Inside a robot's base two cable bundles need a fixed hold, so that the connector lid can come off without pulling on the leads above.

Measure down from the base's deck and out from the vertical turning axis. The deck has four M5 threads on an 80 mm circle, at 45° to the arm's direction; 20 mm spacers stand on them. In the middle ends a cable tube, whose nylon bush has a flange 48 mm across, reaching 20 mm down, and a 33 mm bore. The bush must not drop out, and all the leads pass through it.

The bundles run vertically, 26 mm either side of the centre plane, 97.5 mm ahead of the axis and 94 mm down. Each sits in a bought P-clip of 20 mm bore, whose M5 screw stands 19 mm beside the bundle and whose foot lies 12.5 mm from the bundle's middle. The screws can be reached only from the axis side.

The base's wall is 130 mm from the axis, its floor 180 mm down. Allow for a 100 N tug. 300 a year.

One bent sheet can do all of this: a flat part under the deck, and a leg that carries the clips. I take 3 mm 5052-H32, which bends well, laser cut and folded once at 4 mm inside radius. It stays bare, since it is shut inside the base.

The flat part is 76 mm wide and is screwed up against the four spacers. Its 42 mm hole is smaller than the bush's 48 mm flange, so it holds the bush up, yet leaves the 33 mm passage free.

The leg's inner face stands 110 mm ahead of the axis, which puts the bundles at 97.5 mm. It is 84 mm long. The clip screws lie 14 mm apart, 74 mm down the leg, in clinch nuts pressed into 6.4 mm holes, because nobody can hold a nut behind it. A 100 N tug there bends a 76 × 3 mm section: 100 × 74 / 114 mm³ = 65 MPa, well below yield. The free corners are rounded to 6 mm, to spare cables and hands.

The part in CadQuery (millimetres):

```python
"""Relief plate, drawn upside down: +Z points down in the robot, and -X ahead.
The face that meets the spacers, 20 mm under the deck, is z = 0; the leg stands on -X."""

import cadquery as cq

M5_CLEAR = 5.5  # clearance hole

RELIEF_BOLTS_COUNT, RELIEF_BOLTS_PCD, RELIEF_BOLTS_START = 4, 80, 45  # under the deck

RELIEF_WIDE, RELIEF_REACH, RELIEF_LEG, RELIEF_THICK, RELIEF_BEND, RELIEF_CORNER, RELIEF_HOLE = 76, 110, 84, 3, 4, 6, 42
RELIEF_CLIPS, CLINCH_HOLE = [(-7, 74), (7, 74)], 6.4  # across the leg and down it

outside = -RELIEF_REACH - RELIEF_THICK
plate = (
    cq.Workplane("XZ")
    .polyline([
        (RELIEF_WIDE / 2, 0), (RELIEF_WIDE / 2, RELIEF_THICK), (-RELIEF_REACH, RELIEF_THICK),
        (-RELIEF_REACH, RELIEF_LEG), (outside, RELIEF_LEG), (outside, 0),
    ])
    .close()
    .extrude(RELIEF_WIDE / 2, both=True)
    .edges(cq.selectors.NearestToPointSelector((-RELIEF_REACH, 0, RELIEF_THICK)))
    .fillet(RELIEF_BEND)
    .edges(cq.selectors.NearestToPointSelector((outside, 0, 0)))
    .fillet(RELIEF_BEND + RELIEF_THICK)
    .edges("(|Z and >X) or (|X and >Z)")
    .fillet(RELIEF_CORNER)
)
plate = (
    plate.copyWorkplane(cq.Workplane("XY", origin=(0, 0, RELIEF_THICK)))
    .pushPoints([(0, 0)])
    .hole(RELIEF_HOLE, RELIEF_THICK)
    .polarArray(RELIEF_BOLTS_PCD / 2, RELIEF_BOLTS_START, 360, RELIEF_BOLTS_COUNT)
    .hole(M5_CLEAR, RELIEF_THICK)
)
plate = (
    plate.copyWorkplane(cq.Workplane("YZ", origin=(-RELIEF_REACH, 0, 0)))
    .pushPoints(RELIEF_CLIPS)
    .hole(CLINCH_HOLE, RELIEF_THICK)
)

result = plate
```
